- Rear wall of an open bin round the tanks and battery of a sprayer. It also carries an emergency stop button.
- Datum: the wall's outer face, the machine's middle, and the deck's top.
- The side walls' inner faces stand 463.5 mm to either side. They are 460 mm high, with feet 40 mm and rims 18 mm wide turned inward.
- The deck has M6 threads 320 mm to either side, 29 mm in from the outer face.
- The button fits a standard 22 mm panel hole, 250 mm left of the middle as seen from behind and 380 mm up, with 44 mm of contacts behind.
- Room: battery fastenings begin 65 mm in.
- Load: a hand striking the button; tanks and battery are held separately.
- Splashed with feed. 30 a year.

The wall spans 927 mm and has to stay stiff where a hand strikes it. A flat sheet would spring, so its top edge turns inward 18 mm as a rim. The bottom edge turns inward 40 mm as a foot, which carries the two deck screws.

With both edges bent, 1.52 mm DC01 is enough, and one laser-cut blank with two bends makes the part. The foot stops 40 mm short of each end and the rim 18 mm, so they meet the side walls' feet and rims without overlapping. The upright ends stay straight for welding.

The button's hole is 22.5 mm. The foot's holes are 7.6 mm for M6, because a welded bin never lands exactly on its threads. Powder coat keeps the feed off the steel.

The part in CadQuery (millimetres):

```python
"""Bin rear. Its outer face is y = 0; +y runs into the bin, toward the machine's front."""

import cadquery as cq

SHEET = 1.52
CLEAR = {3: 3.4, 4: 4.5, 5: 5.5, 6: 6.6, 8: 9, 10: 11, 12: 13.5, 16: 17.5}
BUTTON_HOLE = 22.5  # IEC 60947-5-1, 22 mm operators
DECK_Z = 500
BIN_WIDE = 930
BIN_TOP = 960
BIN_RIM = 18
BIN_FOOT = 40
BIN_END_XS = (-320, 320)
BIN_END_IN = 29
REAR_STOP = (250, 880)

BIN_HIGH = BIN_TOP - DECK_Z
holes = [(-REAR_STOP[0], REAR_STOP[1], BUTTON_HOLE)]

half, bend = BIN_WIDE / 2 - SHEET, 2 * SHEET


def folded(deep):
    """A flange along the bottom edge, with its bend. The inside radius is one thickness."""
    return (
        cq.Workplane("YZ")
        .moveTo(0, 2 * bend)
        .lineTo(0, bend)
        .tangentArcPoint((bend, 0), relative=False)
        .lineTo(deep, 0)
        .lineTo(deep, SHEET)
        .lineTo(bend, SHEET)
        .tangentArcPoint((SHEET, bend), relative=False)
        .lineTo(SHEET, 2 * bend)
        .close()
        .extrude(half - deep, both=True)
    )


wall = (
    cq.Workplane("XY", origin=(0, 0, bend))
    .box(2 * half, SHEET, BIN_HIGH - 2 * bend, centered=(True, False, False))
    .union(folded(BIN_FOOT))
    .union(folded(BIN_RIM).mirror("XY").translate((0, 0, BIN_HIGH)))
)
wall = wall.cut(
    cq.Workplane("XY")
    .pushPoints([(x, BIN_END_IN) for x in BIN_END_XS])
    .circle((CLEAR[6] + 1) / 2)
    .extrude(SHEET)
)
for x, z, d in holes:
    wall = wall.cut(cq.Workplane("XZ").center(x, z - DECK_Z).circle(d / 2).extrude(-SHEET))

result = wall
```
